- Reinforces the upper edge of a thin ripstop sail, one piece on each face, where it is laced to a bow.
- Datum: middle of the sail's width (X) on the hub axis (Z = 0).
- Sail edge: the top is an arc of 887 mm radius, highest at Z = 401. From X = ±443 it turns down at 277 mm radius, to sides at X = ±574 blended in at 120 mm.
- A separate strip takes over below Z = 40.
- Six eyelets, 5.4 mm holes and 9.5 mm rims, at (±332, 325), (±461, 259) and (±544, 162).
- Five eyelets, 6.4 mm holes and 11 mm rims, at (0, 372), (±59, 370) and (±184, 352).
- The whole sail takes 39 N of wind through 19 lacings.
- Strong sun; weight high up is unwelcome. Ten a year.

Thin ripstop alone gives an eyelet little to grip, so this strip backs each one and spreads its pull into the sail. Shared evenly, 39 N over 19 lacings is only about 2 N each, square to the sail. Along the cloth the pull is greater: if the sail bellies by a twentieth of its span, it slopes by about 0.2 at the edge, and each eyelet takes 2 / 0.2 = 10 N. That is still little for woven cloth. A cloth 0.4 mm thick on both faces is enough, and it stays light.

The band follows the sail's edge and is 20 mm wide. The six outer eyelets lie on its middle, which leaves 5 mm of doubled cloth round each 9.5 mm rim. The five at the crown sit further in, 29 mm from the edge, where a band of that width misses them. Widening the whole strip would add weight for five spots, so each gets a round patch, 24 mm across. The patches overlap the band by 3 mm, so everything remains one piece and nothing has to be placed separately when sewing.

It is laser cut, holes included. The beam seals the edge against fraying, and curve and holes match the sail's own without a template. Both faces use the same cut.

CAD program (CadQuery, mm):

```python
"""Upper hem. The finished strip lies flat in XY: its Y is the brief's Z, and its Z the cloth's thickness."""

import math
import cadquery as cq

UPPER_BOW = (414, 900, 30, 290)  # height, crown radius, crown's half angle, shoulder radius
SAIL_GAP, SAIL_HALF, SAIL_CORNER = 13, 574, 120
HEM_CLOTH = 0.4
HEM = 20
HEM_SPLIT = 40
CROWN_TIES = (-195, -62, 0, 62, 195)
UPPER_TIES = (-640, -500, -350, 350, 500, 640)
RIM_EYELET = (5, 9.5, SAIL_GAP + HEM / 2)
CROWN_EYELET = (6, 11, 42)
EYELET_SHEET = 0.2

height, crown_r, bend, shoulder_r = UPPER_BOW
bend = math.radians(bend)


def around(centre, radius, angle):
    """A point on a circle, its angle measured from +Y towards +X."""
    return centre[0] + radius * math.sin(angle), centre[1] + radius * math.cos(angle)


CROWN_CENTRE = (0, height - crown_r)
SHOULDER_CENTRE = around(CROWN_CENTRE, crown_r - shoulder_r, bend)


def on_bow(distance, inset):
    """A place on the upper bow, measured along it from its middle, then moved inset into the sail."""
    along = abs(distance)
    if along <= crown_r * bend:
        x, y = around(CROWN_CENTRE, crown_r - inset, along / crown_r)
    else:
        angle = bend + (along - crown_r * bend) / shoulder_r
        x, y = around(SHOULDER_CENTRE, shoulder_r - inset, angle)
    return math.copysign(x, distance), y


def sail_panel(inset):
    """The sail above the hem's split: follows the bow, and is cut back at each side to clear the axle's head."""
    crown = crown_r - SAIL_GAP - inset
    shoulder = shoulder_r - SAIL_GAP - inset
    corner = SAIL_CORNER - inset
    side = SAIL_HALF - inset

    # the corner's arc touches both the shoulder and the straight side
    reach = shoulder - corner
    turn = math.asin((side - corner - SHOULDER_CENTRE[0]) / reach)
    corner_centre = around(SHOULDER_CENTRE, reach, turn)

    right = [
        (side, corner_centre[1]),
        around(corner_centre, corner, (turn + math.pi / 2) / 2),
        around(SHOULDER_CENTRE, shoulder, turn),
        around(SHOULDER_CENTRE, shoulder, (bend + turn) / 2),
        around(CROWN_CENTRE, crown, bend),
    ]
    left = [(-x, y) for x, y in right]
    return (
        cq.Workplane("XY")
        .moveTo(side, HEM_SPLIT)
        .lineTo(*right[0])
        .threePointArc(right[1], right[2])
        .threePointArc(right[3], right[4])
        .threePointArc((0, height - SAIL_GAP - inset), left[4])
        .threePointArc(left[3], left[2])
        .threePointArc(left[1], left[0])
        .lineTo(-side, HEM_SPLIT)
        .close()
        .extrude(HEM_CLOTH)
    )


def discs(centres, radius):
    return cq.Workplane("XY").pushPoints(centres).circle(radius).extrude(HEM_CLOTH)


rim_centres = [on_bow(s, RIM_EYELET[2]) for s in UPPER_TIES]
crown_centres = [on_bow(s, CROWN_EYELET[2]) for s in CROWN_TIES]

result = (
    sail_panel(0)
    .cut(sail_panel(HEM))
    .union(discs(crown_centres, 12))  # patches under the crown's eyelets
    .cut(discs(rim_centres, RIM_EYELET[0] / 2 + EYELET_SHEET))
    .cut(discs(crown_centres, CROWN_EYELET[0] / 2 + EYELET_SHEET))
)
```
